- Guides a round probe ram through the front wall of a robot's head.
- Datum: the wall's outer face; forward is positive, in mm.
- Wall: 2.5 thick plastic with a 64.3 hole. A ring nut, M64 × 1, 4 thick and 73 across, tightens on its outside.
- Ram: acetal, 48 diameter, stroke 80. Its rear end is 77 behind the datum when in and 3 in front of it when out. The plate on its rear, 47.5 across, follows it.
- An M4 set screw from above, 13 in front of the datum, must reach the ram's keyway to stop it turning.
- The probe's nose, when nothing presses on it, comes back to 35 in front of the datum; leads cross 21 behind it.
- 10 N along the axis, dry running at 20 mm/s, thousands of strokes a year.
- 100 robots a year, one each.

With the ram fully out, its rear end is already 3 mm in front of the wall. A guide that ended at the wall would let go of it. So the barrel reaches 33 mm forward, 2 mm short of the nose, and keeps 30 mm of the ram. It runs 17 mm back, clear of the leads.

All its faces but the key's hole are round about one axis, so it is turned from 6061 tube and anodised, which gives the dry acetal a hard surface to slide on. The bore is 48.2 mm right through, because the ram's rear plate enters it too.

A 67 mm flange, 3 mm thick, bears on the inside of the wall. The M64 thread in front passes the hole, and the ring nut clamps the plastic between them. Forward of the nut the outside is 60 mm, so the nut slips over it. The wall there is 5.9 mm thick, enough thread for the M4 key.

CAD program (FreeCAD, mm):

```python
"""Probe barrel. z points forward and y up; the wall's outer face is at z = 75. HEAD_FACE, BARREL_Y and KEY_Y are minus z."""

import FreeCAD as App
import Part
from FreeCAD import Vector

NY = Vector(0, -1, 0)
LEAD_IN = 0.5
HEAD_FACE = -75
HEAD_T = 2.5
PROBE_RING = (73, 64)
BARREL_D, BARREL_Y, BARREL_FLANGE, KEY_Y = 60, (-108, -58), 67, -88  # flange and key
RAM_D = 48


def turned(profile):
    """Revolves (diameter, z) corners about the z axis; a third number chamfers that corner."""
    corners = [Vector(p[0] / 2, 0, p[1]) for p in profile]
    points = []
    for i, p in enumerate(profile):
        corner = corners[i]
        if len(p) == 3:
            for neighbour in (corners[i - 1], corners[(i + 1) % len(corners)]):
                along = (neighbour - corner).normalize()
                points.append(corner + along * p[2])
        else:
            points.append(corner)
    face = Part.Face(Part.makePolygon(points + [points[0]]))
    return face.revolve(Vector(0, 0, 0), Vector(0, 0, 1), 360)


BARREL_THREAD = (-HEAD_FACE - 0.9, -HEAD_FACE + 3.5)

(tip, back), bore, wall = (-y for y in BARREL_Y), RAM_D + 0.2, -HEAD_FACE - HEAD_T
thread = PROBE_RING[1]
barrel = turned([(bore, back, LEAD_IN), (BARREL_D, back, LEAD_IN), (BARREL_D, wall - 3), (BARREL_FLANGE, wall - 3, 0.3), (BARREL_FLANGE, wall), (thread, wall),
                 (thread, BARREL_THREAD[1], 0.7), (BARREL_D, BARREL_THREAD[1]), (BARREL_D, tip, 1.5), (bore, tip, LEAD_IN)])
# the key's hole starts 1 mm outside the barrel
barrel = barrel.cut(Part.makeCylinder(4 / 2, 10 + 1, Vector(0, BARREL_D / 2 + 1, -KEY_Y), NY))

result = barrel
Part.show(result)
```
